When a robot's forearm tips down past its working range, this block cushions it against the lower arm. It sits on a flat pad 128 mm wide and 34 mm high, with two M6 threads 84 mm apart on the pad's centre line, 198 mm below the elbow axis. At the end of the working range the forearm's housing is still about 27 mm from the pad. Its underside there is a round collar, 162 mm across, which leans about 25 degrees to the pad and meets the middle of the block first. The elbow drive can press with 2,000 N m, which is about 10 kN here, and a runaway brings an estimated 215 J. Expect dust, splashes and some oil. One per robot, 1,000 a year.

Oil and repeated squeezing point to moulded NBR, at 90 Shore A. The block is 128 × 26 mm and fills the pad's width, but the round collar never bears on all of it. With the middle squeezed by 10 mm it touches about 80 mm of the length, so 10 kN comes to about 5 MPa on average, and more in the middle. It stands 26 mm high and stays just clear of the housing in normal work.

The screws must not stand in the way of the squeeze. Each hole is about 7.8 mm wide for the first 8 mm and then opens to 11 mm for the head. A steel sleeve 7 mm long goes into the narrow part, so the screw tightens on steel and pinches the rubber by 1 mm. The heads end 13 mm above the pad, which leaves 13 mm of rubber to squeeze.

Sides and holes have draft for the mould. The 215 J is to be tested, with a striker of the collar's shape and lean.

The part in FreeCAD (millimetres):

```python
"""Front damper."""

import math
import FreeCAD as App
import Part
from FreeCAD import Vector


def polar(radius, angle, about=(0, 0)):
    return (about[0] + radius * math.cos(math.radians(angle)), about[1] + radius * math.sin(math.radians(angle)))


def ring(circle, count, first=0, about=(0, 0)):
    return [polar(circle / 2, first + 360 * k / count, about) for k in range(count)]


def oblong(u0, u1, v0, v1, r, level):
    centres = [(u1 - r, v0 + r), (u1 - r, v1 - r), (u0 + r, v1 - r), (u0 + r, v0 + r)]
    arcs = [[Vector(*polar(r, 90 * k - 90 + turn, at), level) for turn in (0, 45, 90)] for k, at in enumerate(centres)]
    edges = []
    for arc, after in zip(arcs, arcs[1:] + arcs[:1]):
        edges.append(Part.Arc(*arc).toShape())
        edges.append(Part.LineSegment(arc[2], after[0]).toShape())
    return Part.Wire(edges)


DAMPER_SEAT = 8
FRONT_DAMPER = (128, 26, 26)
FRONT_DAMPER_PITCH = 84


def damper_bar(length, width, height):
    """A drafted body with a rounded top rim."""
    draft = 0.5
    u, v = length / 2, width / 2
    foot = oblong(-u, u, -v, v, 6, 0)
    top = oblong(-u + draft, u - draft, -v + draft, v - draft, 6 - draft, height)
    body = Part.makeLoft([foot, top], True, True)
    rim = [e for e in body.Edges if e.BoundBox.ZMin > height - 0.01]
    return body.makeFillet(1.5, rim)


shape = damper_bar(*FRONT_DAMPER)
height = FRONT_DAMPER[2]
spots = ring(FRONT_DAMPER_PITCH, 2)

for x, y in spots:
    shape = shape.cut(Part.makeCone(3.8, 3.95, DAMPER_SEAT, Vector(x, y, 0)))
    shape = shape.cut(Part.makeCone(5.4, 5.8, height + 1 - DAMPER_SEAT, Vector(x, y, DAMPER_SEAT)))

result = shape
Part.show(result)
```
